A flat push rod tilts the spear launcher of an underwater vehicle, and at each of its ends it swings on one of these: two per vehicle, 200 a year. The rod is 2 mm thick with a 6.3 mm eye, and its middle plane runs 4.25 mm from the face of the crank or nut on which the piece is clamped by an M4 screw or bolt; the screw's head or a washer closes the other side. The rod pushes or pulls with up to 300 N if the launcher jams, turns slowly through less than a full turn, and gets salt water and no grease.

If the M4 screw were tightened straight onto the rod, the joint would lock. The bush takes the clamp instead, and the rod turns on it. Phosphor bronze suits a slow steel joint that runs wet without grease, and the shape is one chucking on the lathe.

The journal is 6 mm across in the 6.3 mm eye. At 300 N it carries 300 / (6 x 2) = 25 MPa, which bronze bears at this speed. It is 2.5 mm long, so the 2 mm rod keeps 0.5 mm of side play however tight the screw is.

A 9 mm flange, 3 mm thick, sets the rod's plane: 3 mm plus half the journal makes the 4.25 mm asked for. The bore is 4.1 mm, a close fit on the screw. A 0.2 mm chamfer helps the eye over the end.

The part in build123d (millimetres):

```python
"""Link bush."""

from build123d import *

UP = (Align.CENTER, Align.CENTER, Align.MIN)
LINK_BUSH_D = 6
LINK_BUSH_L = 2.5
LINK_FLANGE_D = 9
LINK_FLANGE = 3
LINK_BORE = 4.1
LINK_CHAMFER = 0.2

with BuildPart() as bush:
    Cylinder(LINK_FLANGE_D / 2, LINK_FLANGE, align=UP)
    Cylinder(LINK_BUSH_D / 2, LINK_FLANGE + LINK_BUSH_L, align=UP)
    chamfer(bush.edges().group_by(Axis.Z)[-1], LINK_CHAMFER)
    Hole(LINK_BORE / 2)

result = bush.part
```
